This part holds two brush sets at opposite sides of a 13 mm commutator, insulated from a steel can at 36 V, in a hot, vibrating motor built 200,000 times a year. Heights run rearward from the floor of four 13.2 mm notches, 90 degrees apart in the can's 40 mm bore: a fan turns up to -1.9 mm, the brush guides sit at 2.2 mm, and an end plate closes down at 11 mm except over the notches; a 13 mm bearing must pass through, and cooling air too. For each set, with x along the brush, the guide takes 2 mm rivets at x 9.9, y ±4.9; a 4.8 mm wide terminal rises 13 mm above it from x 12.6, its outer face at y -4.9; and a spring coil of 3.9 mm bore sits at x 13.5, y 8, its tail pushing 4 N toward the axis at x 11.3, y 12.6.

Flame-retardant PA6-GF30 insulates and stays stiff when warm, and one two-plate moulding replaces a plate with separate posts.

A 2.2 mm deck carries the guides. Four U-shaped lugs, 12.9 mm wide, fill the can's notches with 0.15 mm a side, so the carrier cannot turn more than about 0.4 degrees in the can. The rim stops 0.3 mm under the end plate, and four small ribs fill that gap. The plate crushes them, which takes up the tolerances and stops rattle. They are moulded pointed and 0.6 mm high, so the plate crushes them by 0.3 mm; flat ribs 0.3 mm high would only touch it and take up nothing.

Each spring has a 3.3 mm post for its coil and a 2 mm peg for its tail. A wall stands behind each terminal to its full height, as backing when a lead is soldered or pulled. The 15 mm centre hole passes the bearing, and a 12 by 31 mm opening through the deck leaves about 250 mm² for air around the commutator.

CAD program (FreeCAD, mm):

```python
"""Brush carrier. The deck's front face is z = 0; four U-shaped lugs line the can's notches."""

import math

import FreeCAD as App
import Part
from FreeCAD import Vector

CAN_R = 22.5
CAN_L = 66
WALL = 2.5
BORE_R = CAN_R - WALL
NOTCHES, NOTCH_W, NOTCH_Z, NOTCH_CORNER = 4, 13.2, 53, 3
SEAT_R = 20.5
SEAT_Z = 64
DRAFT = 0.5
DECK_Z, LUG_W, LUG_OPEN, LUG_IN = 55.2, NOTCH_W - 0.3, 8.6, 18.3
DECK_R, RIM_T, DECK_HOLE = BORE_R - 0.2, 1.2, 15
DECK_VENT, ARM_ROOM = (12, 31, 3), (3.3, 1.2)  # air passes the commutator on its way to the fan
CRUSH_W, CRUSH_H = 1.2, 0.3  # pointed ribs on the rim, moulded 2 * CRUSH_H high; the end plate crushes them to CRUSH_H
GUIDE_T = 0.5
TAB_X = 12.6
TAB_Y = 4.4
TAB_H = 13
TAB_PLAY = 0.1
RIVET_HOLE, RIVET_X, RIVET_Y = 2.1, 9.9, 4.9
RIVET_SPOTS = [(s * RIVET_X, t * RIVET_Y) for s in (1, -1) for t in (1, -1)]
POST, POST_D, POST_H, PEG, PEG_D, PEG_H = (13.5, 8), 3.3, 6, (10, 12.6), 2, 2.5
crushed = False  # as moulded; True draws the ribs as they are under the end plate

O, Z = Vector(0, 0, 0), Vector(0, 0, 1)

deck, rim = DECK_Z - NOTCH_Z, SEAT_Z - NOTCH_Z - CRUSH_H
rib = [(0, -CRUSH_W / 2), (0, CRUSH_W / 2), *([(CRUSH_H, CRUSH_W / 2), (CRUSH_H, -CRUSH_W / 2)] if crushed else [(2 * CRUSH_H, 0)])]


def edges_along(shape, axis):
    return [e for e in shape.Edges if abs(e.tangentAt(e.FirstParameter).dot(axis)) > 0.999]


# the can's bore and its notches
notch = Part.makeBox(2 * (CAN_R + 1), LUG_W + 0.1, CAN_L, Vector(-CAN_R - 1, -(LUG_W + 0.1) / 2, 0))
notch = notch.makeFillet(NOTCH_CORNER, edges_along(notch, Vector(1, 0, 0)))
room = Part.makeCylinder(DECK_R + 0.05, CAN_L).fuse([notch, notch.rotated(O, Z, 90)])

reach = CAN_R + 1
cross = Part.makeBox(2 * reach, LUG_W, deck, Vector(-reach, -LUG_W / 2, 0))
carrier = Part.makeCylinder(DECK_R, deck).fuse([cross, cross.rotated(O, Z, 90)])
carrier = carrier.common(Part.makeCylinder(CAN_R, deck))

# the walls' sides all lean inwards by the same draft
wall_h = CAN_L - DECK_Z
inset = wall_h * math.tan(math.radians(1.5 * DRAFT))
base = Vector(0, 0, deck)


def leaning_bar(start, end, depth):
    """Bar on the deck from start to end; its left side leans out as it rises."""
    a, b = Vector(*start, deck), Vector(*end, deck)
    left = Z.cross(b - a).normalize()
    up = Vector(0, 0, wall_h)
    profile = [a, a + left * inset + up, a - left * depth + up, a - left * depth, a]
    return Part.Face(Part.makePolygon(profile)).extrude(b - a)


walls = Part.makeCone(CAN_R, CAN_R - inset, wall_h, base)
walls = walls.cut(Part.makeCone(DECK_R - RIM_T, DECK_R - RIM_T + inset, wall_h, base))

# the space between two lugs, rounded where the rim meets them
side = LUG_W / 2
corner = math.sqrt(DECK_R**2 - side**2)
corner_angle = math.degrees(math.asin(side / DECK_R))
outside = Part.makeCylinder(reach, wall_h, base, Z, 90 - 2 * corner_angle).rotated(O, Z, corner_angle)
outside = outside.cut(Part.makeCone(DECK_R, DECK_R - inset, wall_h, base))
gaps = [
    outside,
    leaning_bar((reach, side), (corner, side), 3),
    leaning_bar((side, corner), (side, reach), 3),
    leaning_bar((-reach, LUG_OPEN / 2), (reach, LUG_OPEN / 2), LUG_OPEN / 2),
]
for x, y, turn in ((corner, side, 180 + corner_angle), (side, corner, 180)):
    spot = Vector(x, y, deck)
    gaps.append(Part.makeCone(0, inset, wall_h, spot, Z, 90 - corner_angle).rotated(spot, Z, turn))
for k in range(NOTCHES):
    walls = walls.cut([gap.rotated(O, Z, k * 360 / NOTCHES) for gap in gaps])

# room for the spring's arm when the brush is lifted
arm_x, arm_y = LUG_IN - 1, LUG_OPEN / 2
arm = leaning_bar((arm_x, arm_y + ARM_ROOM[1]), (arm_x + ARM_ROOM[0], arm_y), ARM_ROOM[1])
walls = walls.cut([arm, arm.rotated(O, Z, 180)])
carrier = carrier.fuse(walls)

# the rim ends under the end plate, the lugs pass it
above_rim = CAN_L - NOTCH_Z - rim
lug = Part.makeBox(CAN_R, LUG_W, above_rim, Vector(LUG_IN, -LUG_W / 2, rim))
lugs = [lug.rotated(O, Z, k * 360 / NOTCHES) for k in range(NOTCHES)]
carrier = carrier.cut(Part.makeCylinder(SEAT_R, above_rim, Vector(0, 0, rim)).cut(lugs))

rib_l = RIM_T - 0.3
rib_points = [Vector(DECK_R - RIM_T / 2 - rib_l / 2, y, rim + z) for z, y in rib]
crush_rib = Part.Face(Part.makePolygon(rib_points + rib_points[:1])).extrude(Vector(rib_l, 0, 0))
carrier = carrier.fuse([crush_rib.rotated(O, Z, 45 + k * 360 / NOTCHES) for k in range(NOTCHES)])

# a wall backs each terminal to its top
tab_l, tab_t = LUG_IN - TAB_X + 0.5, LUG_W / 2 - TAB_Y - GUIDE_T - TAB_PLAY
x, y = TAB_X + tab_l / 2, (tab_t - LUG_W) / 2
lean = TAB_H * math.tan(math.radians(DRAFT))
tab = Part.makeWedge(
    -tab_l / 2, 0, -tab_t / 2, -tab_t / 2 + lean, -tab_l / 2 + lean,
    tab_l / 2, TAB_H, tab_t / 2, tab_t / 2 - lean, tab_l / 2 - lean,
).rotated(O, Vector(1, 0, 0), 90)
carrier = carrier.fuse([tab.translated(Vector(x, y, deck)), tab.translated(Vector(-x, -y, deck))])

for (x, y), d, h in ((POST, POST_D, POST_H), (PEG, PEG_D, PEG_H)):
    top_r = d / 2 - h * math.tan(math.radians(DRAFT))
    carrier = carrier.fuse([
        Part.makeCone(d / 2, top_r, h, Vector(x, y, deck)),
        Part.makeCone(d / 2, top_r, h, Vector(-x, -y, deck)),
    ])

carrier = carrier.common(room)

vent_x, vent_y, vent_r = DECK_VENT
vent = Part.makeBox(vent_x, vent_y, deck, Vector(-vent_x / 2, -vent_y / 2, 0))
vent = vent.makeFillet(vent_r, edges_along(vent, Z))
openings = Part.makeCylinder(DECK_HOLE / 2, deck).fuse(vent)
rivets = [Part.makeCylinder(RIVET_HOLE / 2, deck, Vector(x, y, 0)) for x, y in RIVET_SPOTS]

result = carrier.cut(openings).cut(rivets).removeSplitter()
Part.show(result)
```
